The output table of a miniature rotary actuator carries a gripper through 190° under 41 N thrust, 31 N radial load and 0.84 N·m tilting, with stop blows of 0.56 N·m, in a cleanroom. Heights count from the top of its bearing, whose inner ring has a 12 mm bore and a 13.8 mm rim: the drive flange inside ends at −2.9 mm, with three M1.6 threads on radius 4.2 (60, 180, 300°) and a 2 mm pin at 0° standing 2 mm proud, while a fixed collar with a 16.4 mm bore and a 27.5 mm outside reaches up to +2.3 mm. At mid swing the pin points to the index line on the collar's front. Tooling wants eight M3 threads on a 20 mm circle, a 14 mm H8 recess, a 2 mm dowel, a 27 mm h8 rim, a 3 mm way through the centre and a readable angle; build 1,500 a year.

Everything that must run true is round, so the table is turned from 6061-T6 bar, with face and recess cut while a collet holds the finished rim.

The hub is 11.99 mm, a sliding fit in the inner ring. It ends 0.4 mm short of the flange, so the three screws clamp the bearing rings and not hub against flange. A 13.6 mm shoulder touches only the inner ring. Above it the neck grows to 15.8 mm, leaving 0.3 mm to the collar, and the rim's underside runs 0.4 mm over the collar's top. Threaded right through the 4.8 mm rim, the M3 holes would let a tooling screw that reaches more than 5.2 mm below the face jam on the collar. So the thread stops at 3.5 mm, 1.7 mm above the collar, and only its 2.5 mm drill goes through: too long a screw binds inside the rim and leaves the tooling loose, but the table free. Keep its reach to 3.5 mm.

The screw heads sink below the floor of the 3 mm deep recess, clear of the tooling. The pin's slot is 2.03 mm wide but 2.3 long radially: it carries torque and leaves centring to the bearing. A 3.5 mm bore passes the tube. Vee marks every 5°, longer every 45°, make the scale; its 90° stands over the pin, and so at the collar's index line at mid swing.

CAD program (build123d, mm):

```python
"""Table. Its face lies on z = 0, and the bearing's top, from which the brief counts, on z = -7.5.
MAIN_Z, MAIN_TOP, TABLE_TOP, HUB_Z and TABLE_SCREW_Z count from the actuator's mounting face."""

import math
from build123d import *

M3 = (3, 0.5)
BREAK = 0.2  # chamfer at the mouths of holes and on small edges
LEAD_IN = 0.3  # chamfer where a fit begins
SLIP = 0.01  # comes off a journal, so that it slides into its bearing and no ball is pressed on
DOWEL_D = 2
DOWEL_DEPTH = 2
MAIN_BEARING, MAIN_Z = (12, 18, 4), 14  # bore, outside and width of each 6701 of a pair; height of the pair's foot
MAIN_TOP = MAIN_Z + 2 * MAIN_BEARING[2]
INNER_SHOULDER_D, OUTER_SHOULDER_D = 13.6, 16.4
SCREW_HOLE_D = 1.8
SCREW_BORE_D = 3.2
TABLE_D, TABLE_T, TABLE_TOP, TABLE_EDGE = 27, 4.8, 29.5, 0.5
RECESS_D, RECESS_EDGE = 14, 0.5
RECESS_DEPTH, HOLLOW_D = 3, 3.5
LOAD_CIRCLE, LOAD_HOLES, LOAD_START = 20, 8, 4  # M3 threads for the load
LOAD_THREAD = 3.5  # ends inside the rim, so that a long screw binds there and can't reach the collar
TABLE_DOWEL_ANGLE, TABLE_DOWEL_L = LOAD_START + 112.5, 2.6
SCALE_ZERO, SCALE_SPAN, SCALE_OVERRUN, SCALE_STEP, SCALE_LONG_STEP = -90, 180, 20, 5, 45
TICK_L, LONG_TICK_L, MARK_DEPTH, MARK_ANGLE = 1.9, 2.9, 0.2, 60
LABYRINTH_GAP, SHOULDER_H, HUB_Z = 0.3, 0.4, 19.5
TABLE_SCREW_R, TABLE_SCREW_ANGLES, TABLE_SCREW_Z = 4.2, (60, 180, 300), 24.4
PIN_R = 4.2
PIN_SLOT_W, PIN_SLOT_L, PIN_SLOT_DEPTH = 2.03, 2.3, 2.1


def around(radius, angle):
    return radius * math.cos(math.radians(angle)), radius * math.sin(math.radians(angle))


def turned(*profile):
    """A solid of revolution about Z from (diameter, z) corners."""
    with BuildPart() as solid:
        with BuildSketch(Plane.XZ):
            Polygon(*[(d / 2, z) for d, z in profile], align=None)
        revolve(axis=Axis.Z)
    return solid.part


def slotted(length, depth):
    """The room of a dowel's slot along X with its chamfer, from z = 0 down."""
    with BuildPart() as slot:
        with BuildSketch():
            SlotOverall(length, DOWEL_D)
        extrude(amount=-depth)
        with BuildSketch():
            SlotOverall(length + 2 * BREAK, DOWEL_D + 2 * BREAK)
        extrude(amount=-BREAK, taper=45)
    return slot.part


def mark(radius, length):
    """The vee of an engraved line on a round face, on +X, from z = 0 up."""
    half = 2 * MARK_DEPTH * math.tan(math.radians(MARK_ANGLE / 2))
    with BuildPart() as vee:
        with BuildSketch():
            Polygon((radius - MARK_DEPTH, 0), (radius + MARK_DEPTH, -half), (radius + MARK_DEPTH, half), align=None)
        extrude(amount=length)
    return vee.part


TABLE_SCREWS = [around(TABLE_SCREW_R, a) for a in TABLE_SCREW_ANGLES]

hub, neck = MAIN_BEARING[0] - SLIP, OUTER_SHOULDER_D - 2 * LABYRINTH_GAP
end, shoulder = HUB_Z - TABLE_TOP, MAIN_TOP - TABLE_TOP
with BuildPart() as table:
    add(turned((HOLLOW_D, end), (hub - 2 * LEAD_IN, end), (hub, end + LEAD_IN), (hub, shoulder),
               (INNER_SHOULDER_D, shoulder), (INNER_SHOULDER_D, shoulder + SHOULDER_H), (neck, shoulder + SHOULDER_H),
               (neck, -TABLE_T), (TABLE_D - 2 * BREAK, -TABLE_T), (TABLE_D, BREAK - TABLE_T), (TABLE_D, -TABLE_EDGE),
               (TABLE_D - 2 * TABLE_EDGE, 0), (RECESS_D + 2 * RECESS_EDGE, 0), (RECESS_D, -RECESS_EDGE),
               (RECESS_D, -RECESS_DEPTH), (HOLLOW_D, -RECESS_DEPTH)))

    # Threads and dowel slot for the load
    with PolarLocations(LOAD_CIRCLE / 2, LOAD_HOLES, LOAD_START):
        CounterSinkHole(M3[0] / 2, M3[0] / 2 + BREAK, LOAD_THREAD, 90)
        Hole((M3[0] - M3[1]) / 2)  # only the tap drill goes through
    with PolarLocations(LOAD_CIRCLE / 2, 1, TABLE_DOWEL_ANGLE):
        add(slotted(TABLE_DOWEL_L, DOWEL_DEPTH), mode=Mode.SUBTRACT)

    # Screws and key pin of the drive flange
    with Locations(*TABLE_SCREWS):
        CounterBoreHole(SCREW_HOLE_D / 2, SCREW_BORE_D / 2, TABLE_TOP - TABLE_SCREW_Z)
    with BuildSketch(Plane.XY.offset(end)):
        with Locations((PIN_R, 0)):
            SlotOverall(PIN_SLOT_L, PIN_SLOT_W)
    extrude(amount=PIN_SLOT_DEPTH, mode=Mode.SUBTRACT)

    # Scale
    for reading in range(-SCALE_OVERRUN, SCALE_SPAN + SCALE_OVERRUN + 1, SCALE_STEP):
        with Locations(Location((0, 0, -TABLE_T), SCALE_ZERO + reading)):
            add(mark(TABLE_D / 2, TICK_L if reading % SCALE_LONG_STEP else LONG_TICK_L), mode=Mode.SUBTRACT)

result = table.part
```
